The idler gear of a small walking robot needs a shaft. Measure from the shaft's lower end, in mm. A plastic magnet carrier is pressed on from 0 to 3.8 and the gear from 3.8 to 10.0. A bearing tube with a 2.05 bore runs from 10.1 to 31.6, and a retaining collar is pressed on from 31.7 to 35.3.

The three pressed parts have 1.92 bores. In the carrier and the gear the bore has a flat 0.6 from the axis, and the two must point the same way, since the magnet tells the controller where the legs are. Neither may creep off downward.

When a leg is held, the gear is loaded on both sides by 19 N, in the same direction, at 5.8 from the end. The shaft turns at 65 rpm either way, indoors. Two go in each robot, 2,000 a year.

Two tooth loads add up to 38 N, 4.2 mm from the end of the flatted length. That makes 160 N mm on a flatted section of about 0.55 mm³, or 290 MPa. Soft steel would be near its limit; spring steel wire has plenty left. So the shaft is a straight 2 mm length of stainless spring wire, cut off on the wire-bending machine and chamfered 0.3 mm at both ends for pressing.

One ground flat, 0.4 mm deep and 10 mm long, serves carrier and gear together, so they cannot be out of line with each other. It ends where the gear ends, just before the bearing, which runs on full round.

Two grooves, 1.8 mm in diameter and 0.8 mm wide, lie under carrier and gear. The plastic closes into them and cannot creep off. At 35 mm the shaft ends 0.3 mm inside the collar.

CAD program (CadQuery, mm):

```python
"""Idler shaft."""

from math import radians, sin
import cadquery as cq

ROD_D = 2
ROD_CHAMFER = 0.3
TILT = 27  # of each shaft from the vertical
SIN_TILT = sin(radians(TILT))
FAN = 17  # from one shaft to the next, seen from above
MODULE = 0.5
TEETH = 14
FACE = 4
GEAR_AT = MODULE * TEETH / 2 / (SIN_TILT * sin(radians(FAN / 2)))
GEAR_FOOT = GEAR_AT - FACE / 2
GEAR_LONG = 6.2
FLAT_DEEP = 0.4  # the flat that times each gear on its shaft
RING_D, RING_W, RING_AT = 1.8, 0.8, 1.5  # the groove into which a pressed-on gear closes, and its place over the gear's foot
MAGNET_HIGH = 2
ARM_WALL, ARM_BOSS = 0.8, 1  # of the arm that carries it; the boss stops on the gear, which covers the magnet
ARM_T = ARM_WALL + MAGNET_HIGH
ARM_AT = GEAR_FOOT - ARM_BOSS - ARM_T
IDLER_LONG, IDLER_FLAT = 35, GEAR_FOOT + GEAR_LONG - ARM_AT


def ring_groove(z):
    return (
        cq.Workplane("XY", origin=(0, 0, z + RING_AT))
        .circle(ROD_D)
        .circle(RING_D / 2)
        .extrude(RING_W)
    )


shaft = (
    cq.Workplane("XY")
    .circle(ROD_D / 2)
    .extrude(IDLER_LONG)
    .edges("%CIRCLE")
    .chamfer(ROD_CHAMFER)
)
flat = (
    cq.Workplane("XY")
    .box(ROD_D, ROD_D, IDLER_FLAT, centered=(False, True, False))
    .translate((ROD_D / 2 - FLAT_DEEP, 0, 0))
)
shaft = shaft.cut(flat)
for seat in (ARM_AT, GEAR_FOOT):
    shaft = shaft.cut(ring_groove(seat - ARM_AT))

result = shaft
```
